- One of a pair that keeps a tool plate from turning: 6,000 a year.
- Datum: the plate's inner face. The rod seats 2 deep in the plate, and an M5 screw reaches 9.3 into its end.
- Runs in two 10 mm linear ball bushings in line. They fill the length from 59.3 to 111.3 behind the datum when the plate is fully out, and from 9.3 to 61.3 when it is in.
- Both bushings must stay fully on the rod over the whole stroke.
- The far end may reach up to 130 behind the datum.
- Load: 15 N across the rod, 82 mm ahead of the front bushing's centre.
- Dusty, damp air.

Balls roll on the rod itself, so the surface has to be hard. I buy linear shafting that comes hardened, chromed and polished to h6, cut it to length and face it. Nothing on the running surface is machined.

With the plate fully out the rod must reach 111.3, plus 2 in the seat, which makes 113.3. I make it 115, so the 0.6 chamfer at the end also stays beyond the balls. That chamfer helps the rod through the bushings' seals.

Only the case is hard, so the M5 thread goes into the soft core. It is 13 deep, and the screw stops before the tap's lead. Bending is slight: 15 N × 82 mm over 98 mm³ is 13 MPa.

CAD program (FreeCAD, mm):

```python
"""Guide rod. A length of hardened, chromed h6 shafting; z = 0 is the end in the plate."""

import FreeCAD as App
import Part
from FreeCAD import Vector
from math import radians, tan

ROD_D = 10  # chromed and polished bar as sold: h6 linear shafting
M5 = (5, 0.8, 4.2)
DRILL_POINT = 140
TAP_ROOM = 1.5  # drilled beyond a blind thread
THREAD_LEAD = 0.2
GUIDE_ROD_L, GUIDE_CHAMFER = 115, 0.6
ROD_THREAD_L, ROD_CHAMFER = 13, 0.4  # the screws end short of the tap's lead


def point_length(d):
    """Length of a drill's point."""
    return d / 2 / tan(radians(DRILL_POINT / 2))


def half_section(points):
    """A closed outline of (diameter, z) beside the Z axis, to be revolved."""
    corners = [Vector(d / 2, 0, z) for d, z in points]
    return Part.Face(Part.makePolygon(corners + corners[:1]))


def stepped_hole(steps, lead=0.0, pointed=False):
    """A hole from z = 0 down through steps of (diameter, depth), with a chamfered mouth and a drill's point."""
    outline, top = [(0, 0)], lead
    if lead:
        outline.append((steps[0][0] + 2 * lead, 0))
    for d, depth in steps:
        outline += [(d, -top), (d, -depth)]
        top = depth
    outline.append((0, -top - pointed * point_length(steps[-1][0])))
    return half_section(outline).revolve(Vector(0, 0, 0), Vector(0, 0, 1), 360)


def tapped_hole(thread, length):
    """A blind thread with its tap drill."""
    return stepped_hole([(thread[0], length), (thread[2], length + TAP_ROOM)], THREAD_LEAD, pointed=True)


rod = Part.makeCylinder(ROD_D / 2, GUIDE_ROD_L)
rod = rod.makeChamfer(ROD_CHAMFER, [e for e in rod.Edges if e.CenterOfMass.z < 0.01])
rod = rod.makeChamfer(GUIDE_CHAMFER, [e for e in rod.Edges if e.CenterOfMass.z > GUIDE_ROD_L - 0.01])
hole = tapped_hole(M5, ROD_THREAD_L).rotated(Vector(0, 0, 0), Vector(1, 0, 0), 180)

result = rod.cut(hole)
Part.show(result)
```
